Inside a robot's wrist, two servo motors each drive a 32-tooth pulley through an HTD 8M belt 20 mm wide at a 4:3 reduction, and this is the pulley on the motor shaft. From the shaft's shoulder, the shaft is 19 mm in diameter and 24 mm long, with a key 6 mm wide and 16 mm long and an M6 thread in its end; the belt runs from 4 to 24 mm, and a separate 70 mm end washer, with a spigot 1.5 mm long that enters the pulley's bore, closes the outer side. Torque peaks at 19 N m in both directions, speed at 5,000 rpm, and 400 are needed a year.

The ratio to 32 teeth fixes 24 teeth: a pitch diameter of 61.1 mm and 59.74 mm over the tips. Peak belt pull is 19 / 0.0306 = 620 N. C45 is strong enough for the teeth and for the short key, which presses on its slot with about 80 MPa. The blank is turned and the grooves are milled.

The flange on the motor side is a separate ring, 70 mm across, 2 mm thick and bored 19.02 mm. It has no keyway, so it goes onto the shaft before the key, and it is clamped between the shoulder and the pulley. The wrist's designer is asked to add this ring, in C45, to the parts list: one for each pulley, 400 a year. The outer side stays open, so the belt slips on before the washer closes it. The grooves run right through the pulley, which gives the cutter a free exit at both ends. Beside a flange in one piece with the pulley they couldn't be milled: a disc cutter strikes the flange, and in grooves that start at 2.5 mm, just clear of it, a 5.3 mm round-nosed end mill, which suits the groove's bottom radius of 2.65 mm, reaches full depth only from 5.15 mm, while the belt begins at 4 mm. A belt that drifts inward would also meet the closed ends of such grooves before the flange.

The pulley is 24 mm long. With the ring it measures 26 mm, 2 mm more than the shaft. The washer's spigot fits into that space without touching the shaft, so the M6 screw clamps pulley and ring firmly against the shoulder. The bore is 19.02 mm with a through keyway.

The part in CadQuery (millimetres):

```python
"""Motor pulley. z = 0 is the shaft's shoulder."""

import math
import cadquery as cq

KEY_WIDE, KEY_DEEP = 6, 2.8  # DIN 6885: width, depth in hub
LEAD_IN = 0.5

BELT_PITCH = 8
BELT_LINE = 0.69
MOTOR_TEETH = 24
# The flange is a ring of its own between shoulder and pulley; PULLEY_WIDE includes it. The grooves are cut from within its space, so that they run right through
SMALL_SHAFT, PULLEY_WIDE, FLANGE_THICK, GROOVE_FROM = 19, 26, 2, 1
GROOVE_DEEP, GROOVE_R, TIP_R, TIP_ASIDE = 3.6, 2.65, 0.9, 3.6  # HTD 8M groove (ISO 13050 H8M); the tips' centres lie so far from its middle


def pulley_d(teeth):
    return round(teeth * BELT_PITCH / math.pi - 2 * BELT_LINE, 2)


def on_corner(corner, angle):
    return corner[0] + corner[2] * math.cos(angle), corner[1] + corner[2] * math.sin(angle)


def turned_by(point, angle):
    c, s = math.cos(angle), math.sin(angle)
    return point[0] * c - point[1] * s, point[0] * s + point[1] * c


def groove(teeth):
    """The points of the groove on +x: tip arc, flank, bottom arc, flank, tip arc."""
    r = pulley_d(teeth) / 2
    tip = (math.sqrt((r - TIP_R) ** 2 - TIP_ASIDE ** 2), -TIP_ASIDE, TIP_R)
    bottom = (r - GROOVE_DEEP + GROOVE_R, 0, -GROOVE_R)
    begin = math.atan2(tip[1], tip[0])
    end = math.atan2(bottom[1] - tip[1], bottom[0] - tip[0]) - math.acos((TIP_R + GROOVE_R) / math.dist(tip[:2], bottom[:2]))
    half = [on_corner(tip, begin), on_corner(tip, (begin + end) / 2), on_corner(tip, end), on_corner(bottom, end)]
    return half + [(r - GROOVE_DEEP, 0)] + [(x, -y) for x, y in reversed(half)]


teeth = MOTOR_TEETH

r = pulley_d(teeth) / 2
pitch = math.tau / teeth
points = groove(teeth)

blank = (
    cq.Workplane("XY", origin=(0, 0, FLANGE_THICK))
    .circle(r)
    .circle((SMALL_SHAFT + 0.02) / 2)
    .extrude(PULLEY_WIDE - FLANGE_THICK)
    .edges("%CIRCLE")
    .chamfer(LEAD_IN)
)

# All that lies outside the toothed rim
rim = cq.Workplane("XY", origin=(0, 0, GROOVE_FROM)).circle(r + 2).moveTo(*points[0])
for k in range(teeth):
    p = [turned_by(point, k * pitch) for point in points]
    rim = (
        rim.threePointArc(p[1], p[2])
        .lineTo(*p[3])
        .threePointArc(p[4], p[5])
        .lineTo(*p[6])
        .threePointArc(p[7], p[8])
        .threePointArc(turned_by((r, 0), (k + 0.5) * pitch), turned_by(points[0], (k + 1) * pitch))
    )
grooves = rim.close().extrude(PULLEY_WIDE)

keyway = cq.Workplane("XY").box(SMALL_SHAFT / 2 + KEY_DEEP, KEY_WIDE, PULLEY_WIDE, centered=(False, True, False))

result = blank.cut(grooves).cut(keyway)
```
